Needed: a foot for a small sheet box that covers a position sensor on a machine's deck. Sizes are from the swing axis, outward along the box's middle, then sideways.
- The box has 2 mm walls on three sides, is 66 mm wide outside, and its end wall's outer face is at 241 mm. It is open toward the axis and will be welded to this part.
- The sensor's bracket stands inside on the deck, 34 mm wide and reaching out to 236 mm. Nothing may lie under it.
- A round guard's base ring, 208 mm in radius, lies on the same deck and is 3 mm thick. The box's walls run on over it, and it must stay when the box is lifted off.
- The deck has M5 threads at (253, 0), (222, 45) and (222, −45).
- Load: knocks and the odd boot.
- 60 a year.

The bracket has to stand straight on the deck, so the foot can only be a frame round it. I make it a flat U, laser-cut from 3 mm S235; nothing needs bending.

The opening is 62 mm wide and ends at 239 mm, flush with the inside of the box. As far as the guard's ring, the 2 mm walls therefore stand on the frame and can be welded along their outside. From the walls the frame reaches 23 mm outward. The screws sit 12 mm from the walls, which leaves nearly 8 mm beside an M5 head for the tool and the weld, and 8 mm of metal beyond the holes.

The ends of the U are cut to a radius of 208.5 mm. They follow the guard's ring with a 0.5 mm gap, so the box lifts off and leaves the ring in place. Three 5.5 mm holes match the deck's threads, and the outer corners are rounded.

CAD program (build123d, mm):

```python
"""Nose flange. The origin is on the swing axis, at the deck's face; outward is -X."""

from build123d import *

CLEAR = {3: 3.4, 4: 4.5, 5: 5.5, 6: 6.6, 8: 9, 10: 11}  # ISO 273 medium
SHEET = 2
BRACKET_T = 3
SEAM = 0.5
GUARD_R = 185
GUARD_FLANGE = 23
NOSE_X, NOSE_W = -241, 66  # the home sensor's box
NOSE_BOLTS = [(NOSE_X - 12, 0), (NOSE_X + 19, NOSE_W / 2 + 12), (NOSE_X + 19, -NOSE_W / 2 - 12)]

with BuildPart() as flange:
    with BuildSketch():
        for grow, mode in ((GUARD_FLANGE, Mode.ADD), (-SHEET, Mode.SUBTRACT)):
            with Locations((NOSE_X - grow, 0)):
                RectangleRounded(-NOSE_X / 2, NOSE_W + 2 * grow, max(grow / 2, SHEET), align=(Align.MIN, Align.CENTER), mode=mode)
        Circle(GUARD_R + GUARD_FLANGE + SEAM, mode=Mode.SUBTRACT)
    extrude(amount=BRACKET_T)
    with Locations(*NOSE_BOLTS):
        Hole(CLEAR[5] / 2)

result = flange.part
```
